A crossed-roller bearing, 50 × 80 × 13, sits in a Ø104 housing and carries a 13 kg camera head. Its outer ring needs holding down from above, firmly and evenly, because that also sets its running. The weight itself rests on the housing; your part sees the clamping force and knocks from below.

Heights count from the bearing's top, which stands 0.15 above the housing. The housing has six M4 clearance holes on a 93 circle, the first at 0°. Three posts of a sensor bridge stand on your part on the same circle, at 30°, 150° and 270°; each has an M3 stud 5.5 long, and their feet must be at height 6. The bearing's inner ring turns and reaches Ø64. So does a code ring of Ø64 at heights 5 to 7. It's dry in there. Quantity: 12 a year.

A plain flat ring does this, turned from 6061 tube and then drilled. Its outside follows the housing at Ø104. The bore is Ø72, which covers the bearing's outer ring by 4 mm and stays 4 mm clear of the turning parts.

The bearing stands 0.15 mm proud, so the six M4 screws pull the ring onto the bearing before it can meet the housing. They are evenly spaced, and so is the clamping force.

At 6 mm thick the ring brings the bridge's posts to their height and holds their 5.5 mm studs in full thread. The three M3 threads lie midway between the clamp screws, on the same circle, so the ring needs no extra width for them.

The model, in build123d:

```python
"""Pan clamp ring."""

from functools import cache
from math import cos, radians, sin
from build123d import *

CLEAR = {2.5: 2.9, 3: 3.4, 4: 4.5, 5: 5.5, 6: 6.6}
PAN_SEAL = (58, 72, 8)
HOUSING_D = 104
HOUSING_PCD = 93
PAN_RING_T = 6
BRIDGE_POSTS = (30, 150, 270)
X = Vector(1, 0, 0)
Z = Vector(0, 0, 1)
STAND, HANG = (Align.CENTER, Align.CENTER, Align.MIN), (Align.CENTER, Align.CENTER, Align.MAX)
CENTRE = [(0, 0)]


def polar(radius, angle):
    return radius * cos(radians(angle)), radius * sin(radians(angle))


def circle_of(diameter, count, start=0):
    return [polar(diameter / 2, start + 360 * k / count) for k in range(count)]


def facing(point, way, across=None):
    """A place whose z points along way."""
    return Plane(origin=point, z_dir=way, x_dir=across).location


def level(points, z, way=Z):
    """Places on a face at height z that looks along way."""
    return [facing((x, y, z), way, X) for x, y in points]


def drill(places, diameter, depth):
    with Locations(*places):
        Cylinder(diameter / 2, depth, align=HANG, mode=Mode.SUBTRACT)


BRIDGE_HOLES = [polar(HOUSING_PCD / 2, a) for a in BRIDGE_POSTS]


@cache
def make_pan_clamp_ring():
    with BuildPart() as ring:
        Cylinder(HOUSING_D / 2, PAN_RING_T, align=STAND)
        drill(level(CENTRE, PAN_RING_T), PAN_SEAL[1], PAN_RING_T)
        drill(level(circle_of(HOUSING_PCD, 6), PAN_RING_T), CLEAR[4], PAN_RING_T)
        drill(level(BRIDGE_HOLES, PAN_RING_T), 3, PAN_RING_T)
    return ring.part


result = make_pan_clamp_ring()
```
